- Keeps furniture and hands off the two right-hand propellers of a small quadcopter, from above.
- Datum: aircraft centre, nose toward -y, right side -x, z up from the feet; mm.
- Rotor axes: (-48.5, -38) and (-37.5, 39). Propellers are 55 across, their hubs reach z = 32.6.
- Ducts: 66.4 across, flat rims at z = 34. Between them lies a notch of radius 6.6 about (-35.7, -0.5), open outward.
- Six hexagonal holes in the rims, 1.11 across flats, 3.4 deep: (-70.9, -16.4), (-38.9, -8.4), (-58.7, 61.7), (-18.4, 63.5), (-72.3, -58.7), (-44.1, 8.1).
- One slot 2.0 long in y and 1.55 wide in x, its inboard face at x = -25.25, y = -1.6, with a catching edge below at z = 28.6.
- The body stands over the ducts' inboard edges: at z = 34 its flank lies up to 22.5 from the centre, from y = -42 to 45. The battery slides out rearward, up to 16.6 from the centre at the guard's height.
- Goes on from above and pulls off by hand. Air must pass freely.
- 200,000 a year.

Both rotors share one guard, so there is one piece to mould and press on. PP takes knocks by bending.

A rim 1.5 mm wide and 1.7 mm high follows the ducts and runs round the notch. Over each rotor stands a shallow dome with its top at z = 42.65, made of five spokes 1.3 mm thick and a ring of 16.4 mm radius. Thin members let the air through, and the ring stays almost 9 mm above the blades. About 2 N may press it onto them, and a fingertip fits through. So as drawn it does not keep hands off: the openings between ring and rim are 14 mm wide, with the blades 8 mm below. Before it is made, further rings must narrow every opening over the blades to 4 mm at most, as far as the body's flank (by ISO 13857 a fingertip reaches up to 10 mm through a slot of 6 mm, but only 2 mm through one of 4 mm), and the spokes must grow to 2 mm, which makes them (2 / 1.3)^4 = 5.6 times as stiff, for about 11 N. What the closer cage costs in thrust must then be measured. The model below still has neither the further rings nor the thicker spokes.

Four spokes run out to the rim and blend into it; the fifth, toward the body, ends at the ring. Six round pegs, 1.2 mm thick and 3 mm long, are gripped by the flats of the hexagonal holes. A hook at the notch passes through the slot, and its 0.5 mm barb slopes at 45 degrees on top, so it holds in flight and lets go when pulled.

The part in build123d (millimetres):

```python
"""Guard right."""

import functools
import math
from build123d import *

RIB_DRAFT = 0.6
BASE = (Align.CENTER, Align.CENTER, Align.MIN)
HUNG = (Align.CENTER, Align.CENTER, Align.MAX)
SIDES = (1, -1)
FRONT, REAR = (48.5, -38), (37.5, 39)
DECK_Z = 34
NOTCH_SHIFTS = (4.6, 5.9, 7.4)  # how far the notch between two ducts lies inboard of their centre line, at three heights going up; the rim follows the last
RIM_R, RIM_W, RIM_H = 32, 1.5, 1.7
CAGE_Z, DOME_R, RING_R, RING_D, SPOKE_D = 42, 96, 16.4, 1.5, 1.3
STAR_L, STAR_W, STAR_FILLET = 6, 1.4, 1.5
SPOKES = {FRONT: (-132, -47, 44, 108), REAR: (-92, -46, 47, 128)}  # the last two end on posts
SHORT_SPOKE = {FRONT: 168, REAR: 199}
KNEE_R, KNEE_D, POST_R, POST_D = 31.6, 1.8, 31.1, 2.1
BLEND_L, BLEND_T, CROSSING_R = 3.6, 1, 1.6  # spokes and posts blend into the rim, and the spokes into the ring
BLEND_SIDES = {FRONT: {SPOKES[FRONT][0]: [1], SPOKES[FRONT][3]: [-1]}, REAR: {SPOKES[REAR][3]: [-1]}}  # where the rim ends or turns away
BUMP_ANGLES = {FRONT: -41, REAR: -78}
PEG_D = 1.2
PEG_L = 3
HOOK = (25.3, -1.6)  # the point at the rim's bend
HOOK_W, HOOK_T, HOOK_BARB, HOOK_Z, HOOK_NOSE = 1.8, 0.9, 0.5, 28.6, 2.2  # hooks the guard under the deck, and lets go when it is pulled


def polar(centre, radius, angle):
    return centre[0] + radius * math.cos(math.radians(angle)), centre[1] + radius * math.sin(math.radians(angle))


def notch(shift, radius):
    """Centre and radius of the circle that touches circles of that radius round both left rotors, lying inboard of them by shift."""
    front, rear = Vector(*FRONT), Vector(*REAR)
    centre = (front + rear) / 2 + Vector(0, 0, 1).cross(rear - front).normalized() * shift
    return (centre.X, centre.Y), (centre - front).length - radius


def dome_z(radius):
    return CAGE_Z - DOME_R + math.sqrt(DOME_R**2 - radius**2)


def block(x0, x1, y0, y1, z0, z1, draft=0):
    """A block with these sides at z0; with draft it narrows on its way to z1, with negative draft it widens."""
    (x0, x1), (y0, y1), height = sorted((x0, x1)), sorted((y0, y1)), abs(z1 - z0)
    lean = height * math.tan(math.radians(draft))
    foot = Plane((x0, y1, z0), x_dir=(1, 0, 0), z_dir=(0, -1, 0)) if z1 > z0 else Plane((x0, y0, z0), x_dir=(1, 0, 0), z_dir=(0, 1, 0))
    return Solid.make_wedge(x1 - x0, height, y1 - y0, lean, lean, x1 - x0 - lean, y1 - y0 - lean, foot)


def peg(diameter, length, lead=0.3):
    """A pin that hangs from z = 0, with a lead-in."""
    with BuildPart() as pin:
        Cylinder(diameter / 2, length, align=HUNG)
        chamfer(pin.edges().sort_by(Axis.Z)[0], lead)
    return pin.part


POSTS = [polar(c, POST_R, a) for c in (FRONT, REAR) for a in SPOKES[c][2:]]
BUMPS = [polar(c, KNEE_R, BUMP_ANGLES[c]) for c in (FRONT, REAR)]
GUARD_PEGS = [*POSTS, *BUMPS]


def rim_blend(side, top):
    """Runs from a spoke's end on +x down into the rim, to one side."""
    foot = DECK_Z + RIM_H - 0.4
    with BuildPart() as blend:
        with BuildSketch(Plane.YZ.offset(RIM_R - RIM_W / 2 + 0.1)):
            with BuildLine():
                RadiusArc((side * 0.3, top), (side * BLEND_L, foot), -side * BLEND_L)
                Polyline((side * BLEND_L, foot), (side * BLEND_L, foot - 0.6), (0, foot - 0.6), (0, top), (side * 0.3, top))
            make_face()
        extrude(amount=BLEND_T, dir=(1, 0, 0))
    return blend.part


def crossing(through):
    """The webs between the ring and a spoke on +x, which runs on through it or ends there."""
    reach, slope = SPOKE_D / 2 + CROSSING_R, math.degrees(math.asin(RING_R / DOME_R))
    with BuildPart() as web:
        with BuildSketch(Location((RING_R, 0, dome_z(RING_R)), (0, slope, 0))) as cross:
            Rectangle(RING_D / 2, 2 * reach)
            with Locations((-reach, 0)):
                Rectangle(reach * (2 if through else 1), SPOKE_D / 2, align=(Align.MIN, Align.CENTER))
            fillet([v for v in cross.vertices() if math.hypot(v.X, v.Y) < RING_D], CROSSING_R)
        extrude(amount=0.4, dir=(0, 0, 1), both=True)
    return web.part


def cage(centre):
    """The domed cage over one left rotor, about its own axis."""
    pivot = (0, 0, CAGE_Z - DOME_R)
    ends = [(a, KNEE_R, KNEE_D) for a in SPOKES[centre][:2]] + [(a, POST_R, POST_D) for a in SPOKES[centre][2:]]
    with BuildPart() as part:
        with Locations((0, 0, dome_z(RING_R))):
            Torus(RING_R, RING_D / 2, rotation=(0, 0, 20))
        for angle, reach, _ in ends + [(SHORT_SPOKE[centre], RING_R, 0)]:
            with BuildLine() as path:
                ThreePointArc(*[(*polar((0, 0), r, angle), dome_z(r)) for r in (STAR_L - 1.5, reach / 2, reach)])
            with BuildSketch(Plane(path.line @ 0, x_dir=(Vector(pivot) - path.line @ 0), z_dir=path.line % 0)):
                Circle(SPOKE_D / 2)
            sweep(path=path.line)
        with BuildSketch(Plane.XY.offset(CAGE_Z - 0.15)) as star:
            for angle in (*SPOKES[centre], SHORT_SPOKE[centre]):
                Rectangle(STAR_L, STAR_W, align=(Align.MIN, Align.CENTER), rotation=angle)
            fillet([v for v in star.vertices() if math.hypot(v.X, v.Y) < STAR_L / 2], STAR_FILLET)
        extrude(amount=RING_D / 2 + 0.05, both=True)
        for angle, reach, diameter in ends:
            with BuildPart() as post:
                with Locations((*polar((0, 0), reach, angle), DECK_Z)):
                    Cylinder(diameter / 2, dome_z(reach) + SPOKE_D / 2 + 0.45 - DECK_Z, align=BASE)
                fillet(post.edges().sort_by(Axis.Z)[-1], 0.6)
        for angle, reach, _ in ends:
            with Locations(Location((0, 0, 0), angle)):
                add(crossing(True))
                for side in BLEND_SIDES[centre].get(angle, SIDES):
                    add(rim_blend(side, dome_z(reach) + SPOKE_D / 2))
        with Locations(Location((0, 0, 0), SHORT_SPOKE[centre])):
            add(crossing(False))
    return part.part


def guard_hook():
    """Hangs from the point of the rim, with a barb that looks inboard and slopes at 45 degrees on top."""
    catch, tip = HOOK_Z - 0.05, HOOK_Z - HOOK_NOSE
    with BuildPart() as hook:
        with BuildSketch(Plane.XZ):
            Polygon((0.05, DECK_Z), (-0.02, catch), (-HOOK_BARB, catch - HOOK_BARB), (-HOOK_BARB, catch - HOOK_BARB - 0.4), (0.15, tip), (HOOK_T - 0.05, tip), (HOOK_T + 0.1, DECK_Z), align=None)
        extrude(amount=HOOK_W, both=True)
        add(block(-2, 2, -HOOK_W / 2, HOOK_W / 2, DECK_Z, tip, RIB_DRAFT), mode=Mode.INTERSECT)
    return hook.part


@functools.cache
def guard():
    centre, radius = notch(NOTCH_SHIFTS[-1], RIM_R)
    meets = [math.degrees(math.atan2(centre[1] - c[1], centre[0] - c[0])) for c in (FRONT, REAR)]
    with BuildPart() as part:
        with BuildLine(Plane.XY.offset(DECK_Z + RIM_H / 2)) as path:
            ThreePointArc(*[polar(FRONT, RIM_R, a) for a in (SPOKES[FRONT][0], 0, meets[0])])
            ThreePointArc(polar(FRONT, RIM_R, meets[0]), polar(centre, radius, 180), polar(REAR, RIM_R, meets[1]))
            ThreePointArc(*[polar(REAR, RIM_R, a) for a in (meets[1], 0, SPOKES[REAR][-1])])
        wire = path.wire()
        with BuildSketch(Plane(wire @ 0, x_dir=(0, 0, 1), z_dir=wire % 0)):
            RectangleRounded(RIM_H, RIM_W, 0.5)
        sweep(path=wire)
        for c in (FRONT, REAR):
            with Locations(c):
                add(cage(c))
        with BuildSketch(Plane.XY.offset(DECK_Z)):  # the point at the bend, and pads over the outer pegs
            x, y = HOOK
            Polygon((x + 0.05, y + HOOK_W / 2), (x + 0.05, y - HOOK_W / 2), (x + 3.3, y - 2.4), (x + 2.7, y), (x + 3.1, y + 3.2), align=None)
            with Locations(*BUMPS):
                Circle(KNEE_D / 2)
        extrude(amount=RIM_H - 0.25)
        with Locations(*[(x, y, DECK_Z) for x, y in GUARD_PEGS]):
            add(peg(PEG_D, PEG_L))
        with Locations(HOOK):
            add(guard_hook())
    return part.part


with BuildPart() as right:
    add(guard())
    mirror(about=Plane.YZ, mode=Mode.REPLACE)

result = right.part
```
